Needed: 3,000 clips a year, two for each robot, to hold a cable conduit to the flat outside of a swinging arm. The conduit is corrugated plastic, 21.8 mm across, and lies directly on the arm's face. Two M4 threads in that face stand 19 mm to either side of the conduit's centre line; their cap screws have heads 7 mm across. Joints at both ends of the arm tug at the conduit in every cycle, and it must not creep lengthwise through the clip or chafe. Coolant and oil mist reach it. A fitter lays the conduit in place first and then puts the clip over it.

The clip must grip a soft tube for years, be tough under repeated tugging and stand oil. I mould it in PA6.

It is an arch 16 mm wide with 3.3 mm walls and two flat feet, 3 mm thick, over a length of 50 mm. As it is open below, it drops over a conduit that already lies in place.

The grip comes from the arch's size and from a rib. Its inner radius is 10.6 mm, against the conduit's 10.9, about the same centre. When the feet are screwed down, the crown presses the tube by 0.3 mm against the arm, which does not crush it. That alone would not stop it creeping: a smooth bore touches only the conduit's crests, oil gets between them, and a conduit 0.6 mm under size, no wider than the bore's 21.2 mm, would not be gripped at all. So the bore has a rib round the crown, in the middle of its width, 1 mm high and 1 mm wide, which drops between two of the conduit's rings. The top of that thin conduit lies 0.3 mm below the crown, and the rib still reaches 0.7 mm down between its rings. The rib spans only the upper 120° of the arch, so that the core draws out.

The screws set the clip's place, so the fitter slides the conduit by up to half the spacing of its rings until the rib drops in. Between the two clips the corrugated tube stretches or closes up by as much.

On sharp edges at the bore's two mouths the tugged conduit would chafe. They are rounded to a radius of 1 mm.

The arch's legs spread by 3° toward the feet. That lets the core draw out, and gives the conduit an easy way in. With the screws 38 mm apart, their heads clear the foot of the arch by 1 mm. Holes are 4.5 mm.

The model, in FreeCAD:

```python
"""Cable saddle."""

import math
import FreeCAD as App
import Part
from FreeCAD import Vector

CLEARANCE = {3: 3.4, 4: 4.5, 5: 5.5, 6: 6.6, 8: 9, 12: 13.5}
SADDLE_SCREWS = 38
SADDLE_W = 16
SADDLE_T = 3
CONDUIT_D, SADDLE_GRIP = 21.8, 0.3
SADDLE_RIB, SADDLE_MOUTH = (1, 1), 1        # the rib's width and height; radius of the bore's mouths


def polar(r, angle):
    return r * math.cos(math.radians(angle)), r * math.sin(math.radians(angle))


def lean(length, angle):
    return length * math.tan(math.radians(angle))


def pad(w, h, radius, z=0):
    x, y = w / 2 - radius, h / 2 - radius
    corners = [(x, y, 0), (-x, y, 90), (-x, -y, 180), (x, -y, 270)]
    arcs = [Part.makeCircle(radius, Vector(cx, cy, z), Vector(0, 0, 1), a, a + 90) for cx, cy, a in corners]
    edges = []
    for arc, following in zip(arcs, arcs[1:] + arcs[:1]):
        edges += [arc, Part.makeLine(arc.Vertexes[-1].Point, following.Vertexes[0].Point)]
    return Part.Wire(edges)


def saddle_arch(r):
    """A drafted arch round the conduit, which lies along y on z = 0."""
    u, v = polar(r, 3)
    foot = u + lean(CONDUIT_D / 2 + v, 3)
    y = -SADDLE_W
    left, right = Vector(-u, y, CONDUIT_D / 2 + v), Vector(u, y, CONDUIT_D / 2 + v)
    legs = Part.makePolygon([left, Vector(-foot, y, 0), Vector(foot, y, 0), right])
    crown = Part.Arc(right, Vector(0, y, CONDUIT_D / 2 + r), left).toShape()
    return Part.Face(Part.Wire(legs.Edges + [crown])).extrude(Vector(0, 2 * SADDLE_W, 0))


def saddle_rib(r):
    """It drops between two of the conduit's rings; round the crown only, so that the core draws out."""
    y, z = -SADDLE_RIB[0] / 2, CONDUIT_D / 2
    outer = r + 1       # rooted in the wall
    inner = r - SADDLE_RIB[1]
    xo, xi = math.sqrt(outer**2 - (r / 2)**2), math.sqrt(inner**2 - (r / 2)**2)
    a, b = Vector(-xo, y, z + r / 2), Vector(xo, y, z + r / 2)
    c, d = Vector(xi, y, z + r / 2), Vector(-xi, y, z + r / 2)
    rib = Part.Wire([
        Part.Arc(a, Vector(0, y, z + outer), b).toShape(),
        Part.makeLine(b, c),
        Part.Arc(c, Vector(0, y, z + inner), d).toShape(),
        Part.makeLine(d, a),
    ])
    return Part.Face(rib).extrude(Vector(0, SADDLE_RIB[0], 0))


SADDLE_POINTS = [(SADDLE_SCREWS / 2, 0), (-SADDLE_SCREWS / 2, 0)]

saddle = Part.makeBox(2 * SADDLE_SCREWS, 2 * SADDLE_W, SADDLE_T, Vector(-SADDLE_SCREWS, -SADDLE_W, 0))
saddle = saddle.fuse(saddle_arch(CONDUIT_D / 2 + SADDLE_T)).removeSplitter()

height = 2 * CONDUIT_D
inset = lean(height, 1.5)
outline = Part.makeLoft([
    pad(SADDLE_SCREWS + 12, SADDLE_W, 4),
    pad(SADDLE_SCREWS + 12 - 2 * inset, SADDLE_W - 2 * inset, 4 - inset, height),
], True, True)
saddle = saddle.common(outline)
saddle = saddle.cut(saddle_arch(CONDUIT_D / 2 - SADDLE_GRIP)).removeSplitter()

reach = CONDUIT_D / 2 + 1       # the bore's edges lie within this, the arch's outer ones beyond
mouths = [e for e in saddle.Edges
          if abs(e.CenterOfMass.y) > 1 and all(abs(v.X) < reach for v in e.Vertexes)]
saddle = saddle.makeFillet(SADDLE_MOUTH, mouths)

saddle = saddle.fuse(saddle_rib(CONDUIT_D / 2 - SADDLE_GRIP)).removeSplitter()
for x, y in SADDLE_POINTS:
    saddle = saddle.cut(Part.makeCylinder(CLEARANCE[4] / 2, SADDLE_T, Vector(x, y, 0)))

result = saddle
Part.show(result)
```
